A robot's fan blows downward into an exhaust duct. The joint between them needs a seal that doesn't pass on the fan's vibration.

- Fan outlet and duct opening face each other, both 30 × 15 mm, 2 mm apart.
- The fan's rim round its outlet is 1.5 mm wide on three sides.
- The fan stands on rubber mounts and can shift by some tenths of a millimetre in any direction.
- The duct's roof is flat and is fitted first; the fan is lowered onto it.
- Behind the opening's rear edge, 153.5 mm from the robot's centre line across, a round wall of 161 mm radius limits the room; the opening's middle is 12.5 mm to one side.
- Pressure inside about 1 kPa; warm, dusty air.
- 50,000 a year.

The fan must float, so only something much softer than its rubber mounts may touch it here: a foam frame. At 3 mm thick in a 2 mm gap it is squeezed by a third. That stays tight if the fan rises a few tenths, and pushes back only lightly.

The inside equals the opening, 30 × 15 mm, so the foam doesn't stand in the air stream. The band is 3.2 mm wide. The fan's rim needs only 1.5 mm of that; the remaining 1.7 mm allows for a fan that sits or moves off centre.

Outside it measures 36.4 × 21.4 mm with round corners. Its rear corner stays inside a radius of 160 mm, clear of the wall at 161 mm. With 1 kPa inside there is little to blow it sideways. The frame is die cut from sheet, and lies flat on the duct's roof before the fan comes down.

CAD program (CadQuery, mm):

```python
"""Outlet seal."""

import cadquery as cq

FAN_OUTLET = (-2.5, 27.5, 138.5, 153.5)


def rect(x0, x1, y0, y1, z0, z1, radius, inset=0):
    return (
        cq.Workplane("XY", origin=((x0 + x1) / 2, (y0 + y1) / 2, z0))
        .rect(x1 - x0 - 2 * inset, y1 - y0 - 2 * inset)
        .extrude(z1 - z0)
        .edges("|Z")
        .fillet(radius - inset)
    )


def fan_outlet(z0, z1, grow=0):
    return rect(*FAN_OUTLET, z0, z1, radius=1, inset=-grow)


seal = fan_outlet(0, 3, grow=3.2).cut(fan_outlet(0, 3))

result = seal
```
